- Job: carries and guides the left wheels of a driverless nursery cart along a concrete aisle.
- Length 6,000 mm. All positions are from its front end.
- Supports 50 mm long and 20 mm high, centred at 570, 1,580, 1,790, 2,800, 3,810, 4,820 and 5,830 mm.
- Running surface 100 mm above the floor, for wheels 60 mm wide carrying up to 4 kN each. The front wheel comes to 250 mm from the end.
- Guide rollers run on both sides, 66 to 96 mm above the floor, with 82.5 mm between their faces.
- End buffers push along the rail with up to 6 kN, 38 mm above its top.
- Wet floor, fertiliser.
- Ten a year.

The supports leave 80 mm of height, and the rollers need two flat, parallel sides. A square tube, 80 × 80 × 4 mm with 8 mm corners, gives both and keeps a 64 mm flat on top for the 60 mm wheel. It is a stock S235 length, sawn to 6,000 mm and galvanised.

The worst bending is at the front end, where the wheel stands 295 mm beyond the first support's edge and the buffer pushes 78 mm above the tube's middle: 4 kN × 0.295 m + 6 kN × 0.078 m = 1.65 kN m. Over about 27,800 mm³ that is 59 MPa, so a 4 mm wall is enough.

Between the rollers an 80 mm tube leaves 1.25 mm a side. That passes the widest tube the standard allows, 82.2 mm over its faces. The rail itself has no holes: supports and end plates are welded on before it is galvanised, and a 20 mm hole in each end plate lets the zinc in and out.

CAD program (FreeCAD, mm):

```python
"""Guide rail, along x and centred on the origin: its front end is x = -3000, its running surface z = 40."""

import FreeCAD as App
import Part
from FreeCAD import Vector

TRACK_LENGTH = 6000
GUIDE_TUBE = (80, 80, 4, 8)  # w, h, wall, r: EN 10219 hollow section


def rounded_bar(length, w, h, r):
    """A bar along x, centred on the origin, with its long edges rounded."""
    bar = Part.makeBox(length, w, h, Vector(-length / 2, -w / 2, -h / 2))
    long_edges = [e for e in bar.Edges if abs(e.Length - length) < 1e-6]
    return bar.makeFillet(r, long_edges)


w, h, wall, r = GUIDE_TUBE
length = TRACK_LENGTH

outside = rounded_bar(length, w, h, r)
inside = rounded_bar(length + 2 * w, w - 2 * wall, h - 2 * wall, r - wall)

result = outside.cut(inside)
Part.show(result)
```
